This part turns a gripper's piston stroke into jaw movement. Heights are from its underside.

- Jaws at 90°, 210° and 330° have T-slots leaning outward 30° with height. At height zero: jaw face at radius 14.3, slot head from 18.26 to 22.94, 12.6 wide, neck 7 wide.
- Body: three guide flats 16 from the axis, facing the gaps between jaws. The room is 22 high; the part moves 14 in it.
- Rod seal: O-ring for a 28 mm rod, running between heights 10.1 and 24.1.
- Piston: 24 mm bore, 7 thick at the hub, seated at 26.3. A 6 mm nut, M22 x 1, clamps it. Its slot at 90°, 2.5 wide and 2.6 deep, needs a 2 mm pin.
- A fixed 17.5 mm tube runs through and must be sealed.

Air at 0.8 MPa pushes with 2,545 N; one jaw gripping alone gives 3,350 N sideways. 500 a year, greased.

Hooks, guide flats and rod all slide under load, so they are one piece of 16MnCr5: turned, milled to a three-armed star, case-hardened up to the piston's shoulder and ground.

The star is 7.5 mm high, which with 14 mm of stroke just fits the 22 mm room. Each hook is 12 mm wide and 4 mm thick on a 6.4 mm neck, with 0.04 mm of play on its working faces. Chamfers along the edges of its back lead it into the slot. Between the hooks, three flats 15.97 mm from the axis guide the part against the side force, so the rod's seal need not.

Above comes the 28 mm rod, then a 24 mm seat and the M22 x 1 thread. The bore is 17.7 mm, clear of the tube, with an O-ring groove 21 mm up. At the thread relief, 1.35 mm of wall remains.

The pin's hole is blind and stops 0.8 mm short of the bore.

The part in CadQuery (millimetres):

```python
"""Wedge. Three T-hooks on a hollow piston rod; the three flats of the hub between them take the side force"""

import math
import cadquery as cq

FLOOR_Z = 29.5  # cylinder floor
ARM_ANGLES = (90, 210, 330)
PISTON_STROKE = 14
SLOPE = 30  # of the hooks to the axis: they travel the jaw's stroke and the play of T-slot and guide
LEAD_IN = 0.5
EDGE = 0.3
GUIDE_PLAY = 0.06  # the anodising takes 0.025 of it, and jaws and wedge are ground to their guides
ROD_D = 28
ROOM_FLAT = 16
TUBE_GROOVE = (20.15, 2)
JAW_STEP = 3.2
WEDGE_Z = JAW_STEP + PISTON_STROKE
WEDGE_D, WEDGE_H = 53.8, 7.5
WEDGE_FLAT = ROOM_FLAT - GUIDE_PLAY / 2
WEDGE_BORE = 17.7
HOOK_W, NECK_W, HOOK_CHAMFER = 12, 6.4, 0.5
FLANK_R = 13.9
HOOK_IN_R = 18.3
HOOK_OUT_R = 22.9
HOOK_TRAVEL = PISTON_STROKE * math.tan(math.radians(SLOPE))
ROD_L = FLOOR_Z + PISTON_STROKE - WEDGE_Z
ROD_RELIEF_D, ROD_RELIEF_W = 27.4, 1.3
ROD_LEAD_L = 1
SEAT_D, SEAT_L, SEAT_PLAY = 24, 6.3, 0.04
NUT_THREAD = 22
THREAD_LEAD = 0.7
THREAD_RELIEF_D, THREAD_RELIEF_W = 20.4, 1.5
TUBE_SEAL_Z = 21
PIN_D, PIN_L, PIN_AT, PIN_Z = 2, 4, 9.65, 1.3  # ISO 8752 spring pin, 2.4 across where it is free
HUB_H = 7
NUT_H = 6
WEDGE_L = ROD_L + HUB_H + NUT_H
FAR = 100


def polar(radius, angle):
    return radius * math.cos(math.radians(angle)), radius * math.sin(math.radians(angle))


def on_slope(radius, height):
    """Radius of one of the wedge's planes at a height above the wedge's underside."""
    return radius + height * HOOK_TRAVEL / PISTON_STROKE


def slope_band(inner, outer, low, high, base=0):
    """Corners (radius, z) of the band between two of the wedge's planes; base is the z of its underside."""
    return [(on_slope(r, z - base), z) for r, z in ((inner, low), (outer, low), (outer, high), (inner, high))]


def groove_corners(from_d, groove, z):
    """Corners (radius, z) of an O-ring groove, going up."""
    d, w = groove
    return [(from_d / 2, z - w / 2), (d / 2, z - w / 2), (d / 2, z + w / 2), (from_d / 2, z + w / 2)]


def triangle(flat):
    """Three flats at that distance from the axis, with a corner toward each jaw."""
    return [polar(2 * flat, angle) for angle in ARM_ANGLES]


bore, rod, seat, thread = WEDGE_BORE / 2, ROD_D / 2, (SEAT_D - SEAT_PLAY) / 2, NUT_THREAD / 2
seat_end = ROD_L + SEAT_L

wedge = cq.Workplane("XY").polyline(triangle(WEDGE_FLAT)).close().extrude(WEDGE_H)
wedge = wedge.faces("|Z").edges().chamfer(EDGE)
arm = cq.Workplane("XY").box(FAR, HOOK_W, WEDGE_H, centered=(False, True, False))
for angle in ARM_ANGLES:
    wedge = wedge.union(arm.rotate((0, 0, 0), (0, 0, 1), angle))
wedge = wedge.intersect(cq.Workplane("XY").circle(WEDGE_D / 2).extrude(WEDGE_H))

for angle in ARM_ANGLES:
    # Back, sides and undercuts of the hook
    side = cq.Plane(origin=(0, 0, 0), xDir=(*polar(1, angle), 0), normal=(*polar(1, angle - 90), 0))
    wedge = wedge.cut(
        cq.Workplane(side).polyline(slope_band(HOOK_OUT_R, FAR, 0, WEDGE_H)).close().extrude(HOOK_W, both=True)
    )
    for width, outer in ((HOOK_W, FAR), (NECK_W, HOOK_IN_R)):
        for way in (1, -1):
            wedge = wedge.cut(
                cq.Workplane(side)
                .workplane(offset=way * width / 2)
                .polyline(slope_band(FLANK_R, outer, 0, WEDGE_H))
                .close()
                .extrude(way * HOOK_W)
            )

    # Lead-ins along both edges of the hook's back; its turned tip is the lead-in at the top
    back = cq.Plane(
        origin=(*polar(HOOK_OUT_R, angle), 0),
        xDir=(*polar(1, angle + 90), 0),
        normal=(*polar(HOOK_TRAVEL, angle), PISTON_STROKE),
    )
    wedge = wedge.cut(
        cq.Workplane(back)
        .pushPoints([(HOOK_W / 2, 0), (-HOOK_W / 2, 0)])
        .polygon(4, 2 * HOOK_CHAMFER)
        .extrude(2 * WEDGE_H, both=True)
    )

# Rod with its grinding relief, piston seat and thread
wedge = wedge.union(
    cq.Workplane("XZ")
    .polyline([
        (0, WEDGE_H), (ROD_RELIEF_D / 2, WEDGE_H), (ROD_RELIEF_D / 2, WEDGE_H + ROD_RELIEF_W), (rod, WEDGE_H + ROD_RELIEF_W),
        (rod, ROD_L - ROD_LEAD_L), (rod - LEAD_IN, ROD_L), (seat, ROD_L), (seat, seat_end - ROD_LEAD_L), (seat - LEAD_IN, seat_end),
        (THREAD_RELIEF_D / 2, seat_end), (THREAD_RELIEF_D / 2, seat_end + THREAD_RELIEF_W), (thread, seat_end + THREAD_RELIEF_W),
        (thread, WEDGE_L - THREAD_LEAD), (thread - THREAD_LEAD, WEDGE_L), (0, WEDGE_L),
    ])
    .close()
    .revolve(360, (0, 0, 0), (0, 1, 0))
)

# Bore for the centre tube, with its seal groove
wedge = wedge.cut(
    cq.Workplane("XZ")
    .polyline([
        (0, 0), (bore + LEAD_IN, 0), (bore, LEAD_IN), *groove_corners(WEDGE_BORE, TUBE_GROOVE, TUBE_SEAL_Z),
        (bore, WEDGE_L - LEAD_IN), (bore + LEAD_IN, WEDGE_L), (0, WEDGE_L),
    ])
    .close()
    .revolve(360, (0, 0, 0), (0, 1, 0))
)

# Blind hole for the pin that clocks the piston, so that a magnet faces each switch
wedge = wedge.cut(
    cq.Workplane("XZ", origin=(0, PIN_AT, ROD_L + PIN_Z)).circle(PIN_D / 2).extrude(-PIN_L)
)

result = wedge
```
